We need the piece that stops a welding robot's turret just past 180 degrees either way, yet lets it reach 180 from both sides. 400 a year.

Datum: the pivot axis, at the top of a 70 mm boss on the base, 375 mm from the turret's axis. A 24.95 mm shoulder screw stands there, with 50 mm between boss and head. The turret's dog is 48 mm wide, sweeps radii of 244 to 295 mm about the turret's axis, and hangs to 1 mm above the datum. Two urethane sleeves, 70 mm across and 50 high, stand on the datum level, 114 mm from the pivot and 65 degrees either side of the line to the turret's axis. Your part carries the dog's blow to a sleeve; the pin inside yields at 95 kN at most. Keep 220 mm clear round the turret's axis, where a reducer stands. Expect dust and weld spatter.

A fixed block would hold the turret short of 180 degrees, so this is a latch that the dog pushes over, 36 degrees either way, until it lies on a sleeve. The dog is then caught at 181.8 degrees.

The outline is a 56 mm eye and a 36 mm nose, 128 mm apart, joined by straight flanks. Its tip stays 229 mm from the turret's axis. Dog and sleeve press on opposite flanks, 84 and 95 mm from the pivot, so the latch is mostly squeezed and hardly bent. About 20 kN is left for the pivot: 20,000 / (25 x 49) = 16 MPa in the bore.

It is flame cut from C45 plate, because the outline is plain and the piece thick. The faces are machined to 49 mm, which leaves 1 mm under the screw's head, and the bore is reamed to 25 mm, so it swings freely. It is blackened.

The model, in FreeCAD:

```python
"""Swing stop."""

import math
import FreeCAD as App
import Part
from FreeCAD import Vector

LATCH_NOSE = 128
LATCH_EYE = 56
LATCH_WIDTH = 36
LATCH_HEIGHT = 49
PIVOT_D = 25


def polar(radius, angle, centre=(0, 0)):
    return Vector(centre[0] + radius * math.cos(math.radians(angle)), centre[1] + radius * math.sin(math.radians(angle)), 0)


def oval(c0, d0, c1, d1):
    """Two circles and their outer tangents."""
    heading = math.degrees(math.atan2(c1[1] - c0[1], c1[0] - c0[0]))
    side = math.degrees(math.acos((d0 - d1) / 2 / math.dist(c0, c1)))
    first = [polar(d0 / 2, heading + a, c0) for a in (side, 180, -side)]
    second = [polar(d1 / 2, heading + a, c1) for a in (-side, 0, side)]
    edges = [
        Part.Arc(*first).toShape(),
        Part.LineSegment(first[2], second[0]).toShape(),
        Part.Arc(*second).toShape(),
        Part.LineSegment(second[2], first[0]).toShape(),
    ]
    return Part.Face(Part.Wire(edges))


def latch_outline():
    return oval((0, 0), LATCH_EYE, (-LATCH_NOSE, 0), LATCH_WIDTH)


stop = latch_outline().extrude(Vector(0, 0, LATCH_HEIGHT))
stop = stop.cut(Part.makeCylinder(PIVOT_D / 2, LATCH_HEIGHT))

result = stop
Part.show(result)
```
